- Rear cheek of a small rope drum: it keeps the rope on the pulley when the rope goes slack.
- The pulley is 26 mm across and 2.4 mm thick. One layer of 2 mm rope lies on its rim.
- The drum turns on a 7 mm shaft. Four M3 countersunk screws at 8 mm radius, 90° apart, go in through this part and hold the drum together.
- Behind it a fixed bearing flange, 17 mm across, begins 2.6 mm from the pulley's face. Nothing may rub there, screw heads included.
- Fixed pins and shafts leave a free radius of 21.5 mm.
- A taut rope, up to 865 N, leans at most 2° sideways: 30 N.
- Low inertia helps, since the drum reverses in every stride. 20 a year.

A slack rope climbs off a low rim. The rope's outside lies at 13 + 2 = 15 mm radius, so I give the cheek 18 mm, or 36 mm across. That stands 3 mm above the rope and 3.5 mm inside the free radius.

The side load is only 30 N, so 6061 aluminium is enough and keeps the inertia low. The disc is turned, then drilled and countersunk on the mill.

Thickness is settled by the gap of 2.6 mm to the bearing flange. At 2.2 mm the cheek clears it by 0.4 mm. The screws at 8 mm radius pass over that flange, so their heads must lie flush. The countersinks, 6.7 mm across, are about 1.7 mm deep and leave some 0.5 mm of straight hole under each head.

The bore is 7.05 mm, a sliding fit that centres the disc on the shaft. A 0.3 mm lead-in faces the pulley, the side from which the shaft enters.

The model, in CadQuery:

```python
"""Retainer."""

import math
import cadquery as cq

CLEAR = {3: 3.4, 4: 4.5, 5: 5.5, 6: 6.2}
SINK = 2.24  # countersunk head over thread diameter, ISO 10642
EDGE = 0.3  # edge break and lead-in
SHAFT_D = 7
HUB_PLAY = 0.05
RETAINER_D = 36
RETAINER_T = 2.2
DRUM_SCREW_R = 8
DRUM_SCREWS = 4
CHANNEL_ANGLE = 165


def polar(r, angle):
    return r * math.cos(math.radians(angle)), r * math.sin(math.radians(angle))


DRUM_HOLES = [polar(DRUM_SCREW_R, CHANNEL_ANGLE + k * 360 / DRUM_SCREWS) for k in range(DRUM_SCREWS)]


def lead_in(body, d):
    """A through bore with a chamfer at its mouth."""
    return body.faces(">Z").workplane().cskHole(d, d + 2 * EDGE, 90)


retainer = cq.Workplane("XY").circle(RETAINER_D / 2).extrude(RETAINER_T)
retainer = lead_in(retainer, SHAFT_D + HUB_PLAY)

underside = cq.Plane(origin=(0, 0, 0), xDir=(1, 0, 0), normal=(0, 0, -1))
retainer = (
    retainer.copyWorkplane(cq.Workplane(underside))
    .pushPoints([(x, -y) for x, y in DRUM_HOLES])
    .cskHole(CLEAR[3], 2 * SINK * 3 / 2, 90)
)

result = retainer
```
